One of the two end walls of a raised rim round a robot's hatch. It keeps water out and holds the lid's fixings. Datum: hatch centre and the deck's top face, mm; this end is at +x.

- The deck is 3 mm steel, with its opening's edge at x 385. The part is joined to it for good.
- The long rims' walls lie from y ±196 to ±198 and end at x 392. Their top flanges are at z 21.5, 2 thick, and reach in to y ±180.
- Two M8 rivet nuts sit at x 367, y ±147, in 11 mm holes.
- The lid's seal lands at z 21.5, from x 378 to 388, with a 30 mm ring round each nut.
- Gear laid loose on the lid puts up to 160 N down on each nut.
- Outdoors, painted after joining. 200 a year.

The seal and the nuts both need a flat top at z 21.5, and the deck needs an upright to weld to. An angle of 2 mm S235 with a single bend gives both.

The flange is 40 mm wide, so it reaches x 352 and carries the whole of the seal's rings. The bend's outer radius is 4 mm, which makes the top flat from x 388 inward, just where the seal begins. The nuts sit 25 mm in from the outer face: 160 N there is 4 N m at the upright. Spread at 45 degrees from the nut, it bends about 50 mm of the sheet, at 120 MPa, which is about half of S235's yield.

The upright is 392 mm long and fits between the long rims' walls. The flange is shorter, 359.6 mm, leaving 0.2 mm to each neighbouring flange for the weld. The corner notches start at z 17.5, where the bend begins, so the flange folds freely. Under each long rim's flange they leave a slot 2 mm high and 16 mm long, below the seal. The weld must fill it, or water gets in, and must be ground flush on top, where the seal crosses it.

The model, in FreeCAD:

```python
"""Short rim. The outer face lies on x = 0, and the flange points to -x."""

import math

import FreeCAD as App
import Part
from FreeCAD import Vector

SHEET_T, SHEET_R = 2, 2  # sheet thickness and inner bend radius
SEAM = 0.2  # gap between flanges that are welded
RIM_X, RIM_Y, RIM_H = 392, 198, 21.5
RIM_SIDE, RIM_END = 18, 40  # widths of the rim's flanges
KNOBS = [(a * 367, b * 147) for a in (-1, 1) for b in (-1, 1)]
RIVET_HOLE = 11

# The section of the bent sheet, drawn at the rim's low y end
y0 = -(RIM_Y - SHEET_T)
outer_r = SHEET_R + SHEET_T
bend_x, bend_z = -outer_r, RIM_H - outer_r  # centre of the bend


def bend_point(r):
    """The middle of the bend's arc of radius r."""
    d = r * math.sqrt(0.5)
    return Vector(bend_x + d, y0, bend_z + d)


p1 = Vector(0, y0, 0)
p2 = Vector(0, y0, bend_z)
p3 = Vector(bend_x, y0, RIM_H)
p4 = Vector(-RIM_END, y0, RIM_H)
p5 = Vector(-RIM_END, y0, RIM_H - SHEET_T)
p6 = Vector(bend_x, y0, RIM_H - SHEET_T)
p7 = Vector(-SHEET_T, y0, bend_z)
p8 = Vector(-SHEET_T, y0, 0)

section = Part.Wire([
    Part.LineSegment(p1, p2).toShape(),
    Part.Arc(p2, bend_point(outer_r), p3).toShape(),
    Part.LineSegment(p3, p4).toShape(),
    Part.LineSegment(p4, p5).toShape(),
    Part.LineSegment(p5, p6).toShape(),
    Part.Arc(p6, bend_point(SHEET_R), p7).toShape(),
    Part.LineSegment(p7, p8).toShape(),
    Part.LineSegment(p8, p1).toShape(),
])
rim = Part.Face(section).extrude(Vector(0, 2 * (RIM_Y - SHEET_T), 0))

# room for the long rims' flanges
room = RIM_SIDE + SEAM
for s in (-1, 1):
    corner = Vector(-1.5 * RIM_END, s * RIM_Y - room, RIM_H - SHEET_T - SHEET_R)
    rim = rim.cut(Part.makeBox(3 * RIM_END, 2 * room, RIM_H, corner))

for x, y in KNOBS[2:]:
    base = Vector(x - RIM_X, y, RIM_H - 2 * SHEET_T)
    rim = rim.cut(Part.makeCylinder(RIVET_HOLE / 2, 3 * SHEET_T, base))

result = rim.removeSplitter()
Part.show(result)
```
